- Carries one roller of a scissor-lift table.
- Positions are in mm from the inner end of the sleeve that holds this part in the scissor arm.
- Sleeve: 0 to 127, bore 16. An M6 set screw enters it from the side at 6.
- Rail wall: 129 to 132, with a slot 18 high.
- Roller: 134 to 154, with a plain bush of 16 bore; it turns on this part. The rail's far wall begins at 156.
- The roller is already in the rail when this part is pushed through sleeve and slot from the table's middle. It must come out the same way for service.
- Load: up to 2.6 kN across the roller's middle (full height, relief valve open). If someone sits on the table's edge, this part may press against the slot.
- Dusty workshop, some ten lifts a shift.
- 2,000 needed a year.

Because it enters from one end through everything else, the axle is a plain rod without a head. It is 15.95 mm in diameter, which leaves 0.05 mm of play in sleeve and bush. Chamfers of 1.5 mm help it find the roller's bush behind the slot.

The roller's middle lies 17 mm beyond the sleeve: 2,600 × 17 = 44 Nm, or 111 MPa. Tempered 42CrMo4 takes this with a wide margin, and its hard surface resists dents from the slot's edges.

A groove 7 mm wide and 14 mm in diameter lies under the set screw. The screw stops the axle from sliding either way. Any burr that it raises stays about 1 mm below the surface, so the axle can still be drawn.

The rod is 160 mm long. Its outer end is flush with the roller, 2 mm from the rail's wall. The inner end stands 6 mm out of the sleeve, for pliers to grip. It is turned and zinc plated.

The part in FreeCAD (millimetres):

```python
"""Lower axle."""

import FreeCAD as App
import Part
from FreeCAD import Vector

TUBE_W = 30
BASE_RAIL_Y = 295
INNER_Y = 182
PIN_D = 16
PLAY = 0.05
BUSH_L = 20
ROLLER_W = BUSH_L
AXLE_PROUD = 16
AXLE_GRIP = 6
SET_AT = 6
SET_GROOVE = (14, 7)
INNER_FACE = INNER_Y - TUBE_W / 2
LOWER_REACH = BASE_RAIL_Y - ROLLER_W / 2 - INNER_FACE + AXLE_PROUD  # from a sleeve's inner end to its roller


def rod(d, z0, z1):
    """A round from z0 to z1."""
    return Part.makeCylinder(d / 2, z1 - z0, Vector(0, 0, z0))


def make_ring(inner, outer, z, width):
    return rod(outer, z, z + width).cut(rod(inner, z, z + width))


reach = LOWER_REACH

axle = rod(PIN_D - PLAY, -AXLE_GRIP, reach + ROLLER_W)
axle = axle.makeChamfer(1.5, [e for e in axle.Edges if isinstance(e.Curve, Part.Circle)])
axle = axle.cut(make_ring(SET_GROOVE[0], PIN_D, SET_AT - SET_GROOVE[1] / 2, SET_GROOVE[1]))

result = axle
Part.show(result)
```
